- Closes one side of an electrical cabinet in a machine's base and lets cooling air through. One side has fans, the other filters; the same panel should do for both.
- Opening: 980 wide and 476 high in a square-tube frame. Datum: its middle.
- Behind the upper and lower edges run flat bars with M5 threads at x = ±150 and ±450, y = ±225.5.
- Two fans or filters, 80 mm square, sit behind the panel at x = ±300, y = 0, with four screws each on a 71.5 mm square, M4.
- An M4 earth stud is welded to the inner face at y = −128: seen from outside, at x = 150 on the side with the fans and at x = −150 on the side with the filters.
- Fingers must not reach the fan blades.
- It is taken off for service and handled by its edges.
- Two per machine, 60 a year.

The frame already backs the long edges, so a flat sheet of 1.5 mm steel is enough. It needs no folds: it is laser-cut, then coated. At 976 × 472 it has a 2 mm gap all round.

A bought finger guard would add parts, so the grilles are cut into the sheet. Each has five ring slots 3.5 wide, too narrow for a finger, crossed by a 5 mm bar that holds the rings between them. The open area is about 2,350 mm², roughly half of the fan's 76 mm mouth.

Both air openings lie on the centreline and the screw pattern is symmetrical, so the same sheet fits either side; only the earth stud welded to it changes place. Eight 5.5 mm holes take the M5 screws. The rim and the outer edges of the slots are broken by 0.3 on the router, because hands meet them.

The model, in CadQuery:

```python
"""Side panel."""

import cadquery as cq

SIDES = (-1, 1)
SHEET = 1.5
RAW_PLATE = 20
FACING = 0.5  # comes off each face that a guide, or what carries one, is seated on
PLATE = RAW_PLATE - 2 * FACING
CLEAR = {3: 3.4, 4: 4.5, 5: 5.5, 6: 6.6, 8: 9, 10: 11, 12: 13.5}
EDGE_BREAK = 0.3
DEPTH = 1100
BED_TOP = 625
PAD_T = 10
TUBE = 60
FRAME_TOP = BED_TOP - PLATE
BAY_LOW = PAD_T + TUBE
BAY_HIGH = FRAME_TOP - TUBE
BAY_H = BAY_HIGH - BAY_LOW
BAY_DEPTH = DEPTH - 2 * TUBE
STRAP_W = 25
PANEL_GAP = 2
SIDE_PANEL_SCREWS = (-450, -150, 150, 450)
FAN_Y = 300
FAN = 80
FAN_HOLES = 71.5
GRILLE_RADII, GRILLE_SLOT, GRILLE_BAR = (11, 17, 23, 29, 35), 3.5, 5


def four(u, v):
    return [(a * u, b * v) for a in SIDES for b in SIDES]


def panel_screws(places):
    return [(x, s * (BAY_H - STRAP_W) / 2) for x in places for s in SIDES]


FANS = [(s * FAN_Y, 0) for s in SIDES]
FAN_SCREWS = [(s * FAN_Y + x, y) for s in SIDES for x, y in four(FAN_HOLES / 2, FAN_HOLES / 2)]

part = (
    cq.Workplane("XY")
    .rect(BAY_DEPTH - 2 * PANEL_GAP, BAY_H - 2 * PANEL_GAP)
    .extrude(SHEET)
    .edges("|Z")
    .fillet(2)
)

bars = cq.Workplane("XY").pushPoints(FANS).rect(FAN, GRILLE_BAR).extrude(SHEET)
for r in GRILLE_RADII:
    cores = cq.Workplane("XY").pushPoints(FANS).circle(r - GRILLE_SLOT / 2).extrude(SHEET)
    slots = cq.Workplane("XY").pushPoints(FANS).circle(r + GRILLE_SLOT / 2).extrude(SHEET)
    part = part.cut(slots.cut(cores).cut(bars))

# After cutting and folding, before the coat.
edges = part.faces(">Z").edges().vals() + part.faces("<Z").val().outerWire().Edges()
part = part.newObject(edges).chamfer(EDGE_BREAK)

part = (
    part.faces(">Z")
    .workplane(origin=(0, 0, 0))
    .pushPoints(panel_screws(SIDE_PANEL_SCREWS))
    .hole(CLEAR[5])
)
part = (
    part.faces(">Z")
    .workplane(origin=(0, 0, 0))
    .pushPoints(FAN_SCREWS)
    .hole(CLEAR[4])
)

result = part
```
